Inside a robot's forearm, a shaft takes torque from a belt pulley at the elbow to a reducer near the wrist. A cable bundle in an 18 mm tube, which doesn't spin with the shaft, must pass through its middle. Measure from the rear face of the elbow bearing.

- Bearing 25 × 37 × 7 mm at 0 to 7 mm. It alone holds the shaft lengthwise.
- A fixed plate with a 32 mm wide slot stands at 7 to 12 mm.
- Pulley: 27 mm bore, 15 mm long, at 14 to 29 mm, on a 3 × 3 × 10 mm key. It is fitted from the wrist end, and an M3 set screw in its hub bears on the key and keeps it in place.
- Reducer input: a 25 mm socket from 141 to 151 mm, with two opposite driving dogs 5.9 mm wide standing 5 mm up from its floor. Leave about 1 mm for length errors.
- 1.5 N m at peak, 80 N belt pull, about 3,200 rpm.
- 250 a year.

Strength hardly matters here. A tube 25 mm outside and 21 mm inside carries 1,530 N mm at 1,530 / 1,540 = 1 MPa. The bore is what counts: 21 mm leaves 1.5 mm of air around the 18 mm tube.

The steps follow the order of fitting. The long part is just under 25 mm, so the 27 mm pulley slides over it to its seat and stops against a 30 mm collar. The collar turns in the plate's 32 mm slot with 1 mm at each side. Beyond it the shaft is a tight fit in the bearing.

The shaft is 150 mm long and ends 1 mm short of the socket's floor. Two slots, 6 mm wide and 5 mm deep, take the dogs, so torque passes but no thrust.

The keyway is the thinnest place, with 1.2 mm left under it. C45 drawn tube is turned, and slots and keyway are milled. Starting from tube saves boring 150 mm.

CAD program (OpenSCAD, mm):

```openscad
// Drive shaft.

$fn = 96;

LEAD_IN = 0.5;
EDGE = 0.3;  // lead-in of the diameters under 30
PRESS = 0.02;  // off the shaft where it slides into the pulley and the reducer's socket
BEARING_FIT = 0.01;  // tight at the ring of a bearing that turns under its load; the other ring slides
KEY_PROUD = 1.2;
HOLLOW = 21;  // through the J4 reducer

// J4 pulley
PULLEY_BORE = 27;
PULLEY_HUB = 7;
PULLEY_FLANGE = 1;
PULLEY_WIDTH = 7;
PULLEY_KEY = 3;
PULLEY_L = PULLEY_HUB + PULLEY_FLANGE + PULLEY_WIDTH;

// 6805 bearing, ISO 15
BEARING_BORE = 25;
BEARING_WIDTH = 7;

KEY_L = 10;

SHAFT_L = 150;
SHAFT_COLLAR = 7;
SHAFT_KEY = 22.5;
SHOULDER_D = 27.5;
SHOULDER_L = 2;
COLLAR_D = 30;
DOG = 6;
DOG_L = 5;

eps = 0.01;

module key_outline(width, length) {
    r = width / 2 - 0.01;
    offset(r = r) square([width - 2 * r, length - 2 * r], center = true);
}

module turned() {
    bearing_r = (BEARING_BORE + BEARING_FIT) / 2;
    shoulder_r = SHOULDER_D / 2;
    collar_r = COLLAR_D / 2;
    pulley_r = (PULLEY_BORE - PRESS) / 2;
    shaft_r = (BEARING_BORE - PRESS) / 2;
    hollow_r = HOLLOW / 2;

    shoulder_z = BEARING_WIDTH;
    collar_z = shoulder_z + SHOULDER_L;
    pulley_z = shoulder_z + SHAFT_COLLAR;
    shaft_z = pulley_z + PULLEY_L;

    rotate_extrude()
        polygon([
            // outside
            [bearing_r - EDGE, 0],
            [bearing_r, EDGE],
            [bearing_r, shoulder_z],
            [shoulder_r - EDGE, shoulder_z],
            [shoulder_r, shoulder_z + EDGE],
            [shoulder_r, collar_z],
            [collar_r - LEAD_IN, collar_z],
            [collar_r, collar_z + LEAD_IN],
            [collar_r, pulley_z - LEAD_IN],
            [collar_r - LEAD_IN, pulley_z],
            [pulley_r, pulley_z],
            [pulley_r, shaft_z - EDGE],
            [pulley_r - EDGE, shaft_z],
            [shaft_r, shaft_z],
            [shaft_r, SHAFT_L - EDGE],
            [shaft_r - EDGE, SHAFT_L],
            // inside
            [hollow_r + EDGE, SHAFT_L],
            [hollow_r, SHAFT_L - EDGE],
            [hollow_r, EDGE],
            [hollow_r + EDGE, 0]
        ]);
}

difference() {
    turned();

    // dog slots
    translate([-DOG / 2, -17, SHAFT_L - DOG_L])
        cube([DOG, 34, DOG_L + eps]);

    // keyway
    translate([0, PULLEY_BORE / 2, SHAFT_KEY])
        rotate([90, 0, 0])
            linear_extrude(PULLEY_KEY - KEY_PROUD)
                key_outline(PULLEY_KEY, KEY_L);
}
```
